- Ties a pair of foot pedals to the foot of a workshop press, so that they don't slide away on the floor.
- Datum: floor level, under the middle of the pedal housing's back; x right, y to the rear, z up.
- Housing: a flat steel back at y = 0, 180 mm wide and 97 mm high, with M4 screws at x = ±64, z = 25 and 55.
- An M20 cable gland passes through the back at x = 0, z = 30, with its 26 mm nut behind.
- Press: a 4 mm upright post, 50 mm wide, stands on this part with its faces at x = 153.5 and 157.5, centred on y = 43. The press's foot is 70 mm above the floor there.
- Pedal forces go straight into the floor; this part takes shoves from shoes.
- Wet mopping, oil, grit. 600 a year.

One piece has to join an upright face to a post standing to its side. I lay it flat on the floor, where nobody trips on it, and fold up one edge.

It is 3 mm S235, laser-cut and bent once through 90°. The upright leg is 160 mm wide and 65 mm high, enough for the four 4.5 mm screw holes, and carries a 20.5 mm hole for the cable gland. The gland so clamps both sheets.

The sole runs 68 mm to the rear. From there a tongue as wide as the post, 50 mm, goes right to x = 166. That is 8.5 mm past the post, so there is room for a weld on both of its faces, and the tongue slips under the press's foot.

Strap and post are powder coated together after welding, against mop water.

CAD program (CadQuery, mm):

```python
"""Pedal strap."""

import cadquery as cq

POST_X = 430
POST_W = 90
POST_IN = POST_X - POST_W / 2
PEDAL_X = 222
PEDAL_BACK = -140
PEDAL_T = 3
PEDAL_SCREWS = [(x, z) for x in (-64, 64) for z in (25, 55)]
PEDAL_GLAND_Z = 30
STRAP_Y = -97
STRAP_W = 50

near, far = STRAP_Y - STRAP_W / 2 - PEDAL_BACK, STRAP_Y + STRAP_W / 2 - PEDAL_BACK

# The folded sheet, with an inside radius of its own thickness at the bend
sheet = (
    cq.Workplane("YZ")
    .polyline([(0, 0), (far, 0), (far, PEDAL_T), (PEDAL_T, PEDAL_T), (PEDAL_T, 65), (0, 65)])
    .close()
    .extrude(80, both=True)
    .edges(cq.selectors.NearestToPointSelector((0, 0, 0)))
    .fillet(2 * PEDAL_T)
    .edges(cq.selectors.NearestToPointSelector((0, PEDAL_T, PEDAL_T)))
    .fillet(PEDAL_T)
)

strap = cq.Workplane("XY", origin=(0, near, 0)).box(
    POST_IN + 3 - PEDAL_X, far - near, PEDAL_T, centered=False
)

result = (
    sheet.union(strap)
    .copyWorkplane(cq.Workplane("XZ"))
    .pushPoints(PEDAL_SCREWS)
    .circle(4.5 / 2)
    .cutBlind(-PEDAL_T)
    .copyWorkplane(cq.Workplane("XZ"))
    .pushPoints([(0, PEDAL_GLAND_Z)])
    .circle(20.5 / 2)
    .cutBlind(-PEDAL_T)
)
```
